This is the last piece of a robot arm, the one the customer bolts tools to. It carries 5 kg centred 120 mm beyond its face, and the wrist can put 34 N m on it at peak. It works in a dusty, wiped-down hall at IP54.

Heights run from the wrist's coupling face towards the tool. The tool face is at 38 mm and follows ISO 9409-1-50-4-M6: four M6 on Ø50, a Ø6 dowel hole on the same circle, a Ø31.5 recess and a Ø63 rim.

At 10 mm a Ø76 ring meets it, with a Ø53.96 pilot 1.5 mm long and twelve M2.5 screws on Ø63 that enter by up to 6 mm. Tips of ten M3 screws on that circle may stand up to 1.5 mm past the ring.

Inside goes a Ø52 × 1.6 circuit board with low parts underneath, on three M2 screws at radius 22.5. An M8 × 1 socket enters from the side at 17 mm, in line with the dowel hole. Build rate: 3,000 a year.

Nearly every surface is round about the wrist axis, so the body is turned from 6061-T6, drilled and anodised. Turning also keeps the Ø63 rim and Ø31.5 recess true to each other.

A Ø54 room opens at the back. It takes the ring's pilot and the board, which rests on a ledge at 24 mm. Under the board a well only Ø38 wide and 3 mm deep clears its parts. Kept that small, it stays inside the M6 circle, so the tool threads can be 9 mm deep and their core holes still end 3 mm short of the room. They are blind, so no dirt gets in through an empty hole. A 5 mm web closes the middle.

The side wall is 11 mm thick, which carries the M2.5 threads. At 34 N m of bending the worst of the twelve screws takes about 180 N. Ten shallow holes on the same circle clear the M3 tips. A Ø11 flat gives the side socket a square seat.

CAD program (CadQuery, mm):

```python
"""Tool body. z = 0 is the wrist's coupling face and the tool lies on the minus side, so a height of 38 mm is z = -38."""

from math import cos, radians, sin
import cadquery as cq

TOOL_OFFSET = 94
EDGE, LEAD_IN = 0.3, 0.5
PITCH = {2: 0.4, 2.5: 0.45, 3: 0.5, 4: 0.7, 5: 0.8, 6: 1, 8: 1.25, 10: 1.5}
CLEAR = {2: 2.4, 2.5: 2.9, 3: 3.4, 4: 4.5, 6: 6.6, 8: 9}
RUN_OUT = 2  # pitches of core hole under a blind thread
PORT_D = 76
PORT_Z = 56
COUPLING_PCD = 63
COUPLING_GROUP = 5  # screws in each of the two groups
COUPLING_STEP = 30


def polar(radius, angle):
    return radius * cos(radians(angle)), radius * sin(radians(angle))


def bolt_circle(pcd, count, start=0.0):
    return [polar(pcd / 2, start + 360 / count * k) for k in range(count)]


COUPLING_HOLES = [
    polar(COUPLING_PCD / 2, side + COUPLING_STEP * (k - (COUPLING_GROUP - 1) / 2))
    for side in (90, 270)
    for k in range(COUPLING_GROUP)
]
DOWEL_D = 6
TOOL_FACE_Z = PORT_Z - TOOL_OFFSET
TOOL_RING_H = 10
TOOL_ROOM_D = 54
TOOL_LEDGE_Z = -24
TOOL_WELL_D = 38
TOOL_WELL_Z = -27
TOOL_RIM_D, TOOL_RIM_H, TOOL_RECESS_D, TOOL_PCD, TOOL_THREAD, TOOL_DOWEL_DEPTH = 63, 6, 31.5, 50, 9, 7
TOOL_HOLES = bolt_circle(TOOL_PCD, 4, 45)
TOOL_DOWEL = [(TOOL_PCD / 2, 0)]
TOOL_RING_HOLES = bolt_circle(COUPLING_PCD, 12, 15)
TOOL_RING_THREAD = 6
TOOL_BOARD_THREAD = 4.5
TOOL_BOARD_HOLES = [polar(22.5, a) for a in (90, 180, 270)]
TOOL_SOCKET = cq.Workplane("YZ", origin=(PORT_D / 2 - 0.6, 0, -17))  # M8 x 1 panel socket
TOOL_SOCKET_SPOT = 11


def broken(corners):
    """Radius and z of a turned outline given as (diameter, z) or (diameter, z, chamfer)."""
    spots, points = [cq.Vector(c[0] / 2, c[1]) for c in corners], []
    for k, corner in enumerate(corners):
        sides = (spots[k - 1], spots[(k + 1) % len(spots)])
        points += [spots[k] + (side - spots[k]).normalized() * corner[2] for side in sides] if len(corner) > 2 else [spots[k]]
    return [(p.x, p.y) for p in points]


def level(z, up=True):
    """A workplane at height z that looks up or down."""
    return cq.Workplane(cq.Plane((0, 0, z), (1, 0, 0), (0, 0, 1 if up else -1)))


def drill(body, plane, points, d, depth):
    """Holes into the body."""
    return body.copyWorkplane(plane).pushPoints(points).hole(d, depth)


def tap(body, plane, points, size, depth):
    """Blind threads, with their core holes."""
    body = drill(body, plane, points, size, depth)
    return drill(body, plane, points, size - PITCH[size], depth + RUN_OUT * PITCH[size])


def tool_body_outline():
    shoulder = TOOL_FACE_Z + TOOL_RIM_H
    return [(0, shoulder), (TOOL_RECESS_D, shoulder), (TOOL_RECESS_D, TOOL_FACE_Z, LEAD_IN), (TOOL_RIM_D - 0.02, TOOL_FACE_Z, LEAD_IN),
            (TOOL_RIM_D - 0.02, shoulder), (PORT_D, shoulder, 2), (PORT_D, -TOOL_RING_H, EDGE), (TOOL_ROOM_D, -TOOL_RING_H, LEAD_IN),
            (TOOL_ROOM_D, TOOL_LEDGE_Z), (TOOL_WELL_D, TOOL_LEDGE_Z), (TOOL_WELL_D, TOOL_WELL_Z), (0, TOOL_WELL_Z)]


part = cq.Workplane("XZ").polyline(broken(tool_body_outline())).close().revolve(360, (0, 0, 0), (0, 1, 0))
face, back = level(TOOL_FACE_Z, up=False), level(-TOOL_RING_H)
part = tap(part, face, TOOL_HOLES, 6, TOOL_THREAD)
part = drill(part, face, TOOL_DOWEL, DOWEL_D, TOOL_DOWEL_DEPTH)
part = drill(part, face, TOOL_DOWEL, DOWEL_D - 0.2, TOOL_DOWEL_DEPTH + 1)
part = tap(part, back, TOOL_RING_HOLES, 2.5, TOOL_RING_THREAD)
part = drill(part, back, COUPLING_HOLES, CLEAR[3], 2)  # room for the coupling screws' tips
part = tap(part, level(TOOL_LEDGE_Z), TOOL_BOARD_HOLES, 2, TOOL_BOARD_THREAD)
part = drill(part, TOOL_SOCKET.workplane(offset=1), [(0, 0)], TOOL_SOCKET_SPOT, 1)
part = drill(part, TOOL_SOCKET, [(0, 0)], 8, 12)

result = part
```
